A vacuum cup's seal ring has a soft sponge crown that meets the work. Design the firm back that carries the crown and holds it in the cup's metal plate. Datum: the plate's flat land, positive into the plate.

- The plate's groove has a 54 mm inner wall, from -3.1 to +2.2 mm, with a lead-in at its lower end.
- Its outer lip is 62 mm across from +0.5 to +0.7 mm, chamfered to 63 mm at the land. Behind it the groove widens at 45° to 63.4 mm, up to +2.0 mm. The floor is at +2.2 mm.
- The land ends at 67.5 mm diameter.
- The crown, 6.6 mm wide on a 60.5 mm circle, is cured on at -4.8 mm. Its mould must close against this part.
- Vacuum loads the crown with 263 N and pushes it inward.
- The fit is airtight, without glue, and released by hand.
- Water, dust and sunlight; no oil.
- Yearly need: 2,000.

The part must snap into metal and still peel out by hand, which calls for firm rubber: solid EPDM of about 70 Shore A, which also stands water and sun. It is compression moulded as an endless ring, so no splice crosses the air seal.

The 53.5 mm bore stretches by 1% on the 54 mm wall, and a 0.8 mm radius leads it on. At the lip the foot is 4.4 mm wide in a 4 mm gap, and that squeeze seals it. An inward push on the crown lifts the ring's outer side, so the bead is on that side. Rounded to 0.6 mm, it reaches 0.4 mm behind the lip as moulded. The foot is 2 mm high and clears the floor by 0.2 mm, so the back beds on the land.

The band is 7 mm wide, which leaves a 0.2 mm ledge each side of the crown for its mould to shut on. A channel 4.5 mm wide and 2 mm deep keys the sponge and lengthens the bond across the section from 6.6 to 8.7 mm.

The part in CadQuery (millimetres):

```python
"""Ring base. The ring's firm back, solid EPDM, which snaps into the plate.

z = 0 is where the crown is cured on; the plate's land, the brief's datum, is at z = 4.8. +Z points into the plate.
"""

from math import radians, tan
import cadquery as cq

outer_d = 67.5
free_height = 16
plate_height = 8.5
boss_height = 2  # boss on the plate's far side
rim_chamfer = 2
rim_height = 1.4
edge_break = 0.2
seat_d = 54  # inner wall, on which the ring seals
groove_width = 4  # between seat and lip
ring_width = 7
crown_height = 5.8  # half an ellipse in section
root_width = 4.5  # channel in the base that keys the sponge
root_depth = 2
foot_height = 2  # stands on the ring's back and snaps into the groove
barb = 0.5  # from the lip to where the flanks of the foot's bead meet
bead_rise = 1.2  # from the ring's back
bead_angle = 30  # both flanks, from the axis
bead_r = 0.6
neck_r = 0.4  # at the root and the nose of the foot
heel_r = 0.8  # leads the bore on to the seat
shoulder_z = plate_height - boss_height
rim_z = shoulder_z - rim_chamfer
land_z = rim_z - rim_height  # this and the two above count from the lower end of the plate's inner wall, not from the ring's z = 0
lip_d = seat_d + 2 * groove_width
chamber_height = free_height - plate_height
ring_d = outer_d
crest_d = ring_d - ring_width
ring_bore = crest_d - ring_width
base_height = chamber_height + land_z - crown_height
bead_z = base_height + bead_rise
foot_z = base_height + foot_height
bead_d = lip_d + 2 * barb
neck_d = bead_d - 2 * bead_rise * tan(radians(bead_angle))
nose_d = bead_d - 2 * (foot_height - bead_rise) * tan(radians(bead_angle))


def round_edge(piece, d, z):
    """The circular edge of diameter d at height z."""
    circles = piece.edges("%CIRCLE")
    return circles.filter(lambda e: abs(2 * e.radius() - d) < 0.01 and abs(e.Center().z - z) < 0.01)


def root_section():
    """Section of the crown's root, and of the channel that it fills."""
    return (
        cq.Workplane("XZ")
        .moveTo((crest_d - root_width) / 2, 0)
        .threePointArc((crest_d / 2, root_depth), ((crest_d + root_width) / 2, 0))
        .close()
    )


# Band, and on its back the foot with the bead that catches behind the plate's lip
base = (
    cq.Workplane("XZ")
    .polyline(
        [
            (ring_bore / 2, 0),
            (ring_d / 2, 0),
            (ring_d / 2, base_height),
            (neck_d / 2, base_height),
            (bead_d / 2, bead_z),
            (nose_d / 2, foot_z),
            (ring_bore / 2, foot_z),
        ]
    )
    .close()
    .revolve(360, (0, 0), (0, 1))
)
base = round_edge(base, ring_d, base_height).fillet(edge_break)
base = round_edge(base, neck_d, base_height).add(round_edge(base, nose_d, foot_z)).fillet(neck_r)
base = round_edge(base, bead_d, bead_z).fillet(bead_r)
base = round_edge(base, ring_bore, foot_z).fillet(heel_r)

# Channel for the root of the crown
base = base.cut(root_section().revolve(360, (0, 0), (0, 1)))

result = base
```
